- Purpose: closes a compass chamber and holds its glass down on a rubber ring. Datum: centre of the case's underside, z up, north +y.
- Case: 74.00 mm bore, with a ledge at z = 5.5 from radius 36.48 outward.
- Glass: 55 mm across, top at z = 11.19. The dial's marks reach radius 23.8 and must all show.
- Lid, shut: threaded ends come down to z = 12.3, 17.5 mm north and 20 mm south of centre; hinge parts come down to z = 12.8. Its inner lip has radius 36.6 at z = 11.2, opening to 37.5 at z = 10.
- South: a hook 4 mm wide rises past, its inner face at y = -33.4, and moves 1.2 mm inward. The push button that moves it comes through the case's wall at z = 6.8: its guide, 3.9 mm across, stands 0.8 mm into the bore, with a 4 mm clip on the stem behind it.
- North: a 22 mm wide hinge passes through, reaching in to y = 32.
- Load: the rubber pushes the glass up all round.
- Dry, dusty pockets. 2,000 a year; no press tools.

I make this as a shallow inverted cup that stands on the case's ledge, because the ledge then sets the squeeze on the rubber rather than the fitter's hand. Its top is at z = 12.4, and the 49 mm opening shows every mark while overlapping the glass by 3 mm.

It is spun from 1.21 mm C260 sheet. The skirt is spun oversize and turned to 74.09 mm, for 0.09 mm of interference in the bore, with a 0.2 mm lead-in. Turning leaves it about 0.86 mm thick. Two slots cut the skirt and weaken its grip, so retaining compound goes into the fit as well.

The hook's slot is 6.2 mm wide and runs in to y = -31.4, 0.8 mm beyond the hook's full travel. The hinge's slot is 23 mm wide. The spun corner radius of 5 mm draws the shoulder in under the lid's lip.

The part in FreeCAD (millimetres):

```python
"""Bezel. z = 0 on the deck; slots in the skirt pass the hook and the hinge."""

import math

import FreeCAD as App
import Part
from FreeCAD import Vector

CORNER = 5
BEZEL_T = 1.21
SEAT_R, SEAT_Z = 37, 5.5  # bore for the bezel, which is pressed down onto its ledge
HINGE_L = 22
CHAMBER_R = 24.5
DECK_Z, BEZEL_R, BEZEL_FIT, BEZEL_LEAD = 12.4, 37.4, 0.09, 0.2  # the radius as spun, with stock for turning
SLOTS, SLOT_CORNER = [(6.2, -31.4), (HINGE_L + 1, 31.2)], 1.7  # width and floor, for hook and hinge


def cup(radius, height, thick, corner):
    """A spun cup, open upward; a negative height opens it downward."""
    up = math.copysign(1, height)
    inner = corner - thick
    diag = math.sqrt(0.5)

    def point(x, z):
        return Vector(x, 0, z)

    def bend(r):
        return point(radius - corner + r * diag, up * (corner - r * diag))

    p = [
        point(0, 0),
        point(radius - corner, 0),
        point(radius, up * corner),
        point(radius, height),
        point(radius - thick, height),
        point(radius - thick, up * corner),
        point(radius - corner, up * thick),
        point(0, up * thick),
    ]
    profile = Part.Wire([
        Part.makeLine(p[0], p[1]),
        Part.Arc(p[1], bend(corner), p[2]).toShape(),
        Part.makeLine(p[2], p[3]),
        Part.makeLine(p[3], p[4]),
        Part.makeLine(p[4], p[5]),
        Part.Arc(p[5], bend(inner), p[6]).toShape(),
        Part.makeLine(p[6], p[7]),
        Part.makeLine(p[7], p[0]),
    ])
    return Part.Face(profile).revolve(Vector(0, 0, 0), Vector(0, 0, 1), 360)


bezel = cup(BEZEL_R, SEAT_Z - DECK_Z, BEZEL_T, CORNER)
bezel = bezel.common(Part.makeCylinder(SEAT_R + BEZEL_FIT / 2, 2 * DECK_Z, Vector(0, 0, -DECK_Z)))
rim = [e for e in bezel.Edges if e.BoundBox.ZMax < SEAT_Z - DECK_Z + 0.01]
bezel = bezel.makeChamfer(BEZEL_LEAD, [max(rim, key=lambda e: e.Curve.Radius)])
bezel = bezel.cut(Part.makeCylinder(CHAMBER_R, 2 * DECK_Z, Vector(0, 0, -DECK_Z)))

for width, y in SLOTS:
    corner = Vector(-width / 2, y + math.copysign(CORNER, y) - CORNER, -DECK_Z)
    slot = Part.makeBox(width, 2 * CORNER, 2 * DECK_Z, corner)
    slot = slot.makeFillet(SLOT_CORNER, [e for e in slot.Edges if e.BoundBox.ZLength > DECK_Z])
    bezel = bezel.cut(slot)

result = bezel.removeSplitter()
Part.show(result)
```
